Behind a 28 mm loudspeaker in a robot's head, a closed room of at least 5 cm³ (speaker body included) is needed, and the speaker has to be pressed evenly on its foam gasket. Distances run from the back of the speaker's 2 mm wide rim, away from the sound: its magnet reaches 3.9 mm, its solder tags sit 8.9 mm off the axis, and two bosses for 2 mm thread-forming screws end at 3.9 mm, 18.5 mm to either side of the axis. A steel leg crosses from 7 to 9 mm and leaves a round clearance of 30 mm; in all, 18 mm of depth is free. The two wires have to get out, the inside of a parked car reaches 85 °C, and the yearly need is 20,000.

One round cup does both jobs. It is moulded in PC-ABS, 28 mm across, so it passes the steel leg with 1 mm to spare. With 1.4 mm walls and an inner depth of 13.2 mm it encloses about π x 12.5² x 13.2 = 6.5 cm³.

The open edge bears on the speaker's rim all round, so the gasket is squeezed evenly. Two ears carry the screws. They sit 3.9 mm back from the edge, level with the bosses, and so end before the steel leg begins. The mould parts at the ears' face, and the wall has draft to both sides of it.

The floor's edge is well rounded, 2.2 mm outside and 0.8 mm inside. A 1.8 mm hole behind the solder tags lets the wires out; they are threaded before soldering, and a drop of glue seals the hole.

The part in OpenSCAD (millimetres):

```openscad
/* Speaker box. Closes the room behind the speaker, and presses its rim on the gasket.

The back of the speaker's rim lies at z = 54.55, and distances away from the sound run from there toward -Z.
The screws stand along X, and the solder tags lie toward -Y. */

$fn = 96;
eps = 0.01;

clear_d = 2.3;
speaker_d = 28;
speaker_rim_h = 0.6;
speaker_sheet = 0.5;
speaker_floor = 22;
speaker_cup = 13.5;
seat_z = 57;
gasket_t = 2;
gasket_squeeze = 0.65;
box_floor_z = 40;
box_wall = 1.4;
box_ear_z = 49.3;
box_screw_x = 18.5;
box_lead_d = 1.8;
speaker_z = seat_z - gasket_t + gasket_squeeze;
box_mouth_z = speaker_z - speaker_rim_h - speaker_sheet;

r = speaker_d / 2;
ear_top = box_ear_z + box_wall;

// Arc of the given radius that rounds corner p on the way from a to b.
function fillet(a, p, b, radius, steps = 24) =
    let (
        u = (a - p) / norm(a - p),
        v = (b - p) / norm(b - p),
        half = acos(u * v) / 2,
        centre = p + (u + v) / norm(u + v) * radius / sin(half),
        start = p + u * radius / tan(half) - centre,
        from = atan2(start[1], start[0]),
        sweep = sign(cross(-u, v)) * (180 - 2 * half)
    )
    [for (i = [0:steps])
        centre + radius * [cos(from + sweep * i / steps), sin(from + sweep * i / steps)]];

module shell() {
    floor_out = [0, box_floor_z];
    floor_in = [0, box_floor_z + box_wall];
    widest = [r, ear_top];
    mouth_in = [r - box_wall, box_mouth_z];

    rotate_extrude()
        polygon(concat(
            [floor_out],
            fillet(floor_out, [r - 0.2, box_floor_z], widest, 0.8 + box_wall),
            [widest, [r - 0.06, box_mouth_z], mouth_in],
            fillet(mouth_in, [r - box_wall - 0.25, box_floor_z + box_wall], floor_in, 0.8),
            [floor_in]
        ));
}

module ears() {
    translate([0, 0, box_ear_z])
        linear_extrude(box_wall)
            difference() {
                hull()
                    for (x = [-box_screw_x, box_screw_x])
                        translate([x, 0]) circle(d = 6);
                circle(r - box_wall / 2);
                for (x = [-box_screw_x, box_screw_x])
                    translate([x, 0]) circle(d = clear_d);
            }
}

difference() {
    union() {
        shell();
        ears();
    }
    translate([0, -(speaker_floor + speaker_cup) / 4, box_floor_z - eps])
        cylinder(d = box_lead_d, h = box_wall + 2 * eps);
}
```
